Two leads, each a little over 4 mm thick, cross a robot's wrist joint to a servo inside the wrist. The joint swings 235°. We need a piece that turns with the wrist and takes up the leads, so that nothing moves at their plugs.

It mounts on the end of a steel trunnion; call that face zero. The trunnion has a 49 mm collar, a 26 mm bore through which the leads go in, and two M3 threads opposite each other on a 38 mm circle. The forearm's fixed cheek lies 2 mm below zero. A cover leaves a round space 72 mm across and 15 mm high above zero. A 4 mm gauge pin must pass into the cheek at 34 mm radius, in line with the two threads.

The leads want a bend radius of 8 mm or more. They pull only lightly. It is closed in and dry there, and 300 are needed a year.

The leads wind round a drum like a clock spring: 235° is only 0.65 of a turn, so they open and close a little and never pull. The drum is 22 mm across and 11 mm high, which takes both leads side by side and bends them at about 13 mm radius.

A 75° gap in the drum's wall lets them turn in to the 18 mm bore and down the trunnion. Beside it, two slots at the drum's foot and top take a cable tie, which holds the leads so that the plugs feel nothing.

A 70 mm disc carries the coils. It reaches down round the collar to 0.6 mm above the cheek, so a lead can't slip underneath. Its rim is notched for the gauge pin. Two countersunk screws keep the disc's face smooth.

The slot at the drum's foot would need a slide in a mould, which 300 a year don't repay. Printed PA12 is tough and smooth enough for the leads.

The part in CadQuery (millimetres):

```python
"""Wire spool. It turns with the wrist. The twist servo's leads are tied to its drum, and wind round it like a clock spring as the wrist bends.
z runs outward along the joint's axis from the middle of the wrist: the trunnion's end, face zero in the brief, is at z = 48, and the cheek at z = 46."""

import math
import cadquery as cq

LEAD = 0.5  # lead-in of seats and spigots
CLEAR = {3: 3.4, 4: 4.5, 5: 5.5, 6: 6.6, 8: 9, 10: 11, 12: 13.5, 16: 18}
SUNK_HEAD = 2.24  # ISO 10642, in diameters
WIRE_SIDE = 46
J5_BEARING = (45, 58, 7)  # 6809
TRUNNION_COLLAR = J5_BEARING[0] + 4
TRUNNION_END = WIRE_SIDE + 2
SPOOL_D, SPOOL_DRUM, SPOOL_BORE, SPOOL_FLOOR, SPOOL_END, SPOOL_PCD = 70, 22, 18, TRUNNION_END + 2, TRUNNION_END + 13, 38
SPOOL_GATE, TIE_W, TIE_T = (-100, -25), 3, 1.2  # where the leads leave the drum, and the tie after it
ZERO_PIN_D = 4
ZERO_PIN_R = 34


def polar(r, angle):
    return r * math.cos(math.radians(angle)), r * math.sin(math.radians(angle))


def spun(profile):
    """A solid of revolution about z, from (diameter, z) corners."""
    points = [(d / 2, z) for d, z in profile]
    return cq.Workplane("XZ").polyline(points).close().revolve(360, (0, 0), (0, 1))


under, skirt = WIRE_SIDE + 0.6, TRUNNION_COLLAR + 0.4
floor = cq.Workplane("XY", origin=(0, 0, SPOOL_FLOOR))

spool = spun([(SPOOL_BORE, SPOOL_FLOOR), (SPOOL_BORE + 2, TRUNNION_END), (skirt, TRUNNION_END), (skirt, under + LEAD), (skirt + 1, under), (SPOOL_D, under), (SPOOL_D, under + 1), (SPOOL_D - 6, SPOOL_FLOOR),
              (SPOOL_DRUM, SPOOL_FLOOR), (SPOOL_DRUM, SPOOL_END), (SPOOL_BORE, SPOOL_END)])

gate = (
    cq.Workplane("XY", origin=(0, 0, SPOOL_FLOOR))
    .polyline([(0, 0), *(polar(SPOOL_DRUM, angle) for angle in SPOOL_GATE)])
    .close()
    .extrude(SPOOL_END - SPOOL_FLOOR)
)
spool = spool.cut(gate)
spool = spool.edges("|Z").filter(lambda e: e.Center().y < -1).fillet(0.8)

for z in (SPOOL_FLOOR, SPOOL_END - TIE_T):
    tie = cq.Workplane("XY", origin=(0, 0, z)).box(SPOOL_DRUM, TIE_W, TIE_T, centered=(False, True, False))
    spool = spool.cut(tie)

spool = (
    spool.copyWorkplane(floor)
    .polarArray(SPOOL_PCD / 2, 90, 360, 2)
    .cskHole(CLEAR[3], SUNK_HEAD * 3, 90, depth=3)
)

zero_pin = cq.Workplane("XY", origin=(0, -ZERO_PIN_R, under)).circle((ZERO_PIN_D + 1) / 2).extrude(SPOOL_FLOOR - under)
spool = spool.cut(zero_pin)

result = spool
```
